- Ties a landing leg to a skid on a spraying drone.
- Datum: the skid's axis, level, 16.5 mm above the ground.
- Skid: drawn tube, 16 mm outside, running through, with a hole for an M3 cross bolt on the leg's centre line.
- Leg: drawn tube, 16 mm outside, square to the skid and leaning 16.5 degrees from upright. It ends 10 mm from the skid's axis and has a hole for an M3 cross bolt at 25 mm. Both bolts lie square to skid and leg.
- The tubes slide in by hand, yet must sit without play once bolted.
- Foam sleeves on the skid butt against both sides; the fitting must not touch the ground.
- Worst landing: 412 N up through the fitting into one leg.
- It stands in mud and wet stubble. 800 are needed a year.

Drawn tube varies a little, so both bores are 16.15 mm and slit 1.5 mm wide. The cross bolts then close them on the tubes and also lock them against turning and sliding.

The skid's eye is 20 mm long and 20 mm round, so it stays 6.5 mm off the ground. The leg's sleeve rises to 36 mm. Its bore stops 10 mm from the skid's axis and leaves a 1.9 mm floor, on which the leg stands, so its bolt isn't the only thing that carries the landing.

Flats 19 mm apart seat the bolts' heads and nuts. On the eye they reach 3.1 mm below the skid bolt's axis, past the head's rim at 2.75 mm. On an eye only 19 mm round they would end at that axis. Below it the round would fall away, by 0.4 mm at the head's rim, so head and nut would bear on their upper halves only and bend the bolt. The walls are thin, 1.4 mm at the flats, but the tubes fill them.

6061 is strong enough here and mills cleanly: the eye from both sides, the sleeve from above, then cross holes and slits. It is anodised.

CAD program (build123d, mm):

```python
"""Foot tee. The origin is on the skid's axis; x runs along the skid and z up the leaning leg."""

from build123d import *

LEAD_IN = 0.5
SLIP = 0.15  # play of a drawn tube in its slit sleeve, which the cross bolts close
SLIT = 1.5
CROSS_HOLE = 3.2
LEG_D = 16
LEG_START = 10
FITTING_D, FITTING_FLATS = 20, 19
TEE_H, TEE_SHOULDER, TEE_SLEEVE_D, TEE_BOLT_Z, TEE_SLIT_L = 36, 11, 19.6, 25, 20
CUT, KEEP = Mode.SUBTRACT, Mode.INTERSECT
UP, DOWN = (Align.CENTER, Align.CENTER, Align.MIN), (Align.CENTER, Align.CENTER, Align.MAX)


def rod(d, at, way, length, mode=Mode.ADD):
    with Locations(Plane(origin=at, z_dir=way)):
        Cylinder(d / 2, length, align=UP, mode=mode)


def lead_in(d, at, way, size=LEAD_IN):
    with Locations(Plane(origin=at, z_dir=way)):
        Cone(d / 2 + size, d / 2, size, align=UP, mode=CUT)


def flatted(plane, d, flats, rotation=0):
    """A sleeve's section: round, with two flats for the cross bolt's head and nut."""
    with BuildSketch(plane) as section:
        Circle(d / 2)
        Rectangle(d + 2, flats, rotation=rotation, mode=KEEP)
    return section.sketch


with BuildPart() as tee:
    with BuildSketch(Plane.YZ):
        Circle(FITTING_D / 2)
        Rectangle(FITTING_FLATS, FITTING_D, mode=KEEP)  # the flats reach below the skid bolt's head and nut
        Rectangle(FITTING_FLATS, TEE_SHOULDER, align=(Align.CENTER, Align.MIN))
    extrude(amount=FITTING_D / 2, both=True)
    extrude(flatted(Plane.XY.offset(TEE_SHOULDER), TEE_SLEEVE_D, FITTING_FLATS), amount=TEE_H - TEE_SHOULDER)
    rod(LEG_D + SLIP, (-FITTING_D / 2, 0, 0), (1, 0, 0), FITTING_D, CUT)
    rod(LEG_D + SLIP, (0, 0, LEG_START), (0, 0, 1), TEE_H, CUT)
    lead_in(LEG_D + SLIP, (0, 0, TEE_H), (0, 0, -1))
    for side in (1, -1):
        lead_in(LEG_D + SLIP, (side * FITTING_D / 2, 0, 0), (-side, 0, 0))
    with Locations((0, 0, TEE_H)):
        Box(2 * FITTING_D, SLIT, 2 * TEE_SLIT_L, mode=CUT)
    Box(2 * FITTING_D, SLIT, FITTING_D, align=DOWN, mode=CUT)
    for z in (0, TEE_BOLT_Z):
        rod(CROSS_HOLE, (0, -FITTING_D, z), (0, 1, 0), 2 * FITTING_D, CUT)

result = tee.part
```
